- Holds a stepper motor in line with a belt pulley's shaft, round their coupling. Distances are from the pulley block's side, along the shaft.
- Block: 36 mm recess, 3 mm deep, round the shaft; four M4 threads on a 32 mm square. Its top is 23.5 mm above the axis and its underside 30.5 mm below.
- A 28 mm bearing lies at the recess's floor. Hold its outer ring, and touch nothing inside 24 mm.
- The pulley shaft ends 29 mm out.
- Coupling: 30 mm across, 35 mm long, with 11 mm hubs. Each shaft ends flush with its hub's inner face. Both clamp screws must be reachable.
- A channel cover, 55 mm wide outside with 2.5 mm walls and one M3 screw a side, closes the access.
- Motor: NEMA 23, 0.7 kg, 1.26 N m; shaft 21 mm long, pilot 38.1 x 1.6 mm, screws on 47.14 mm.
- 600 a year.

The shafts set the length: 29 mm to the pulley shaft's end, 13 mm between the hubs and 21 mm of motor shaft make 63 mm.

Both ends must be concentric and parallel, so the housing is milled from 6061-T6 bar. A 35.95 mm spigot centres it in the block, and its rim holds the bearing's outer ring; a 24.5 mm hole clears the rest. At the other end a 38.1 mm seat, 2 mm deep, centres the motor.

The 34 mm bore leaves 2 mm round the coupling. The M4 heads seat on a 6 mm base, reached by a long key through deep holes from the motor's side. The motor's M5 screws go into a flange 57 mm square and 10 mm thick.

A window of 43 x 42 mm, open at the top, bares both clamp screws. Between base and flange the body narrows to 49.7 mm, so the cover slips over it and lies level with the base.

The model, in build123d:

```python
"""Coupling housing. About the pulley's axis, which is x, from the block's side."""

from build123d import *

PITCH = {2.5: 0.45, 3: 0.5, 4: 0.7, 5: 0.8}
CLEAR = {2.5: 2.9, 3: 3.4, 4: 4.5, 5: 5.5}
CBORE = {2.5: 5, 3: 6.5, 4: 7.5, 5: 9.5}
LEAD_IN = 0.3
BLOCK_H = 54
AXIS_Z = 30.5
RECESS_D, RECESS_H = 36, 3
FLANGE_SQUARE = 32
RACE_RELIEF_D = 24.5
HOUSING_W, HOUSING_BASE, HOUSING_NECK, HOUSING_L, HOUSING_R = 55, 6, 53, 63, 1
HOUSING_FLANGE, HOUSING_FLANGE_R = 57, 2
HOUSING_BORE, SPIGOT_PLAY, SPOT_D = 34, 0.05, 10
HATCH_L, HATCH_W, HATCH_R, HATCH_Z = 43, 42, 6.5, 2   # bares both hubs' clamp screws
HOOD_T = 2.5
HOOD_PLAY = 0.3
HOOD_X, HOOD_SCREW_Z = (HOUSING_BASE + HOUSING_NECK) / 2, BLOCK_H / 2 - AXIS_Z
WAIST_W = HOUSING_W - 2 * HOOD_T - HOOD_PLAY
NEMA_HOLES = 47.14
NEMA_PILOT = 38.1
PILOT_SEAT_H = 2
CEILING = (Align.CENTER, Align.CENTER, Align.MAX)


def corners(w, h, x=0, y=0):
    """The four points of a w x h pattern."""
    return [(x + i * w / 2, y + j * h / 2) for i, j in ((-1, -1), (1, -1), (1, 1), (-1, 1))]


def tapped(plane, points, d, depth):
    """Threads of a given depth, drilled two pitches deeper."""
    with Locations(plane), Locations(*points):
        Cylinder(d / 2, depth, align=CEILING, mode=Mode.SUBTRACT)
        Cylinder((d - PITCH[d]) / 2, depth + 2 * PITCH[d], align=CEILING, mode=Mode.SUBTRACT)


seat = Plane.YZ.offset(HOUSING_L)
with BuildPart() as housing:
    with BuildSketch(Plane.YZ), Locations((0, HOOD_SCREW_Z)):
        RectangleRounded(HOUSING_W, BLOCK_H, HOUSING_R)
    extrude(amount=HOUSING_BASE)
    with BuildSketch(Plane.YZ), Locations((0, HOOD_SCREW_Z - HOOD_T / 2)):
        Rectangle(WAIST_W, BLOCK_H - HOOD_T)
    extrude(amount=HOUSING_NECK)
    with BuildSketch(seat):
        RectangleRounded(HOUSING_FLANGE, HOUSING_FLANGE, HOUSING_FLANGE_R)
    extrude(amount=HOUSING_NECK - HOUSING_L)
    with BuildSketch(Plane.YZ):
        Circle((RECESS_D - SPIGOT_PLAY) / 2)
    extrude(amount=SPIGOT_PLAY - RECESS_H)
    chamfer(housing.faces().sort_by(Axis.X)[0].edges(), LEAD_IN)
    with Locations(seat):
        CounterBoreHole(RACE_RELIEF_D / 2, HOUSING_BORE / 2, HOUSING_L - HOUSING_BASE)
        CounterSinkHole(NEMA_PILOT / 2, NEMA_PILOT / 2 + LEAD_IN, PILOT_SEAT_H, 90)
        with Locations(*corners(FLANGE_SQUARE, FLANGE_SQUARE)):
            CounterBoreHole(CLEAR[4] / 2, CBORE[4] / 2, HOUSING_L - HOUSING_BASE)
            Hole(SPOT_D / 2, PILOT_SEAT_H)
    tapped(seat, corners(NEMA_HOLES, NEMA_HOLES), 5, HOUSING_L - HOUSING_NECK + 2 * PITCH[5])
    with BuildSketch(Plane.XY.offset(HATCH_Z)), Locations((HOOD_X, 0)):
        RectangleRounded(HATCH_L, HATCH_W, HATCH_R)
    extrude(amount=BLOCK_H, mode=Mode.SUBTRACT)
    with Locations(Plane.XZ), Locations((HOOD_X, HOOD_SCREW_Z)):
        Hole(3 / 2)

result = housing.part
```
